- Hinge for the swinging jaw of a trailer coupler; fitted once, never removed.
- The jaw's lug is 9 mm thick and must stay free in a 9.7 mm slot.
- One cheek of the slot is 7.65 mm thick, the other 24.65 mm from the slot to the floor of a round recess in its outer side. The recess is 16 mm across at its floor. Bores in both cheeks and lug will suit the pin.
- The lug's edge comes within 11 mm of the hinge axis, so the bore must stay small.
- Worst load: about 26 kN across the lug when the coupler is lifted at its breaking load.
- Swings 13° at each coupling; oiled, outdoors.
- 20,000 a year.

The lug loads the pin in double shear. At 8 mm, two sections of 50.3 mm² carry 26 kN at about 260 MPa. Unhardened 23MnB4 wire shears at roughly 310 MPa; a 7 mm pin would see 340 MPa and fail. The wire stays soft because its end has to be peened.

Peening a plain pin would draw the two cheeks together and pinch the lug. I step the pin to 6.5 mm inside the thin cheek, 2.65 mm beyond the slot. The peened head, 14 mm across, then clamps only the last 5 mm of that cheek against the step. Both shear planes stay on the full 8 mm.

The 15 mm head at the other end is 4 mm high and lies in the recess. The 8 mm length is 37.3 mm, 0.3 mm more than the distance between head seat and step, so the head doesn't clamp either. Cold heading forms head and step without cutting.

CAD program (FreeCAD, mm):

```python
"""Hinge pin."""

import FreeCAD as App
import Part
from FreeCAD import Vector

RIM_Z = 31
PIN_D = 8
PIN_TAIL = 6.5
PIN_HEAD = 15
PIN_SEAT_Z, PIN_STEP_Z = -11, 26  # the pin's shoulder seats inside the thin cheek, so peening can't pinch the lug
DIMPLE_R, DIMPLE_DEPTH = 6, 1.5


def peened(steps, head_d, head_h):
    """A pin along z through steps (diameter, length), with a domed head peened on its end."""
    shanks = []
    z = 0
    for d, length in steps:
        shanks.append(Part.makeCylinder(d / 2, length, Vector(0, 0, z)))
        z += length
    pin = shanks[0].multiFuse(shanks[1:]).removeSplitter()
    pin = pin.makeFillet(0.5, [e for e in pin.Edges if e.BoundBox.ZMax < 0.01])

    rise = head_h - 0.5
    dome_r = ((head_d / 2) ** 2 + rise**2) / (2 * rise)
    dome = Part.makeSphere(dome_r, Vector(0, 0, z + head_h - dome_r))
    head = Part.makeCylinder(head_d / 2, head_h, Vector(0, 0, z)).common(dome)
    return pin.fuse(head).removeSplitter()


HINGE_PIN = [(PIN_HEAD, 4), (PIN_D, PIN_STEP_Z - PIN_SEAT_Z + 0.3), (PIN_TAIL, RIM_Z - PIN_STEP_Z)]
HEAD_H = 2.5

top = sum(length for _, length in HINGE_PIN) + HEAD_H
dimple = Part.makeSphere(DIMPLE_R, Vector(0, 0, top + DIMPLE_R - DIMPLE_DEPTH))  # left by the peening punch

result = peened(HINGE_PIN, 14, HEAD_H).cut(dimple)
Part.show(result)
```
